- Ends a cable hose at the wrist of a demonstration arm and lets the leads out sideways.
- Datum: the flat plate it stands on, 6 mm thick there, and the axis of one M4 hole tapped right through it.
- Hose fitting: comes from above on the same axis, with a male M16 × 1.5 thread 5 mm long and a hexagon 19 mm across flats that needs a flat face.
- Leads: turn out square to the axis, toward the forearm's middle, with their plugs already on. A plug measures 7 × 2.8 mm.
- Room: a 6 mm rod runs parallel to the axis. Its centre lies 14.5 mm off toward a side next to the leads' way out, and 8 mm off toward the side opposite that way out.
- Load: the stretched hose pulls with up to 5 N.
- Indoors; ten a year.

With only 5 N on it, the hood can be plastic. Acetal mills cleanly and takes an M16 thread without an insert.

A square of 22 mm leaves 3 mm of wall outside the thread. Its top also gives the fitting's hexagon a full seat. The corners have a 6 mm radius, which leaves just under 1 mm to the rod.

One M4 screw holds it from inside. It goes in through the open thread before the fitting does and clamps a 4 mm floor, so an M4 × 10 screw uses all 6 mm of the plate's thread.

The hood is 25 mm high. The fitting ends 20 mm above the plate, which leaves 16 mm over the floor, but 12 mm over the screw's 4 mm high head, for the leads to turn. They leave through a 9.5 mm side hole centred 11 mm up; a plug's diagonal is 7.5 mm.

The part in FreeCAD (millimetres):

```python
"""Hose hood."""

import FreeCAD as App
import Part
from FreeCAD import Vector

PITCH = {2: 0.4, 2.5: 0.45, 3: 0.5, 4: 0.7, 5: 0.8, 6: 1, 8: 1.25, 16: 1.5}
CLEAR = {2: 2.4, 2.5: 2.9, 3: 3.4, 4: 4.5}
HOOD_W = 22
HOOD_R = 6
HOOD_L = 25
HOOD_FLOOR = 4
HOOD_EXIT = (9.5, 11)

Y = Vector(0, 1, 0)
Z = Vector(0, 0, 1)


def make_hose_hood():
    hood = Part.makeBox(HOOD_W, HOOD_W, HOOD_L, Vector(-HOOD_W / 2, -HOOD_W / 2, 0))
    corners = [e for e in hood.Edges if e.BoundBox.ZLength > HOOD_L / 2]
    hood = hood.makeFillet(HOOD_R, corners)

    top = Vector(0, 0, HOOD_L)
    bores = [
        Part.makeCylinder(CLEAR[4] / 2, HOOD_L, top, -Z),
        Part.makeCylinder((16 - PITCH[16]) / 2, HOOD_L - HOOD_FLOOR, top, -Z),
        Part.makeCylinder(16 / 2, 7.5, top, -Z),  # tapped
        Part.makeCylinder(HOOD_EXIT[0] / 2, 7, Vector(0, -HOOD_W / 2, HOOD_EXIT[1]), Y),
    ]
    for bore in bores:
        hood = hood.cut(bore)
    return hood.removeSplitter()


result = make_hose_hood()
Part.show(result)
```
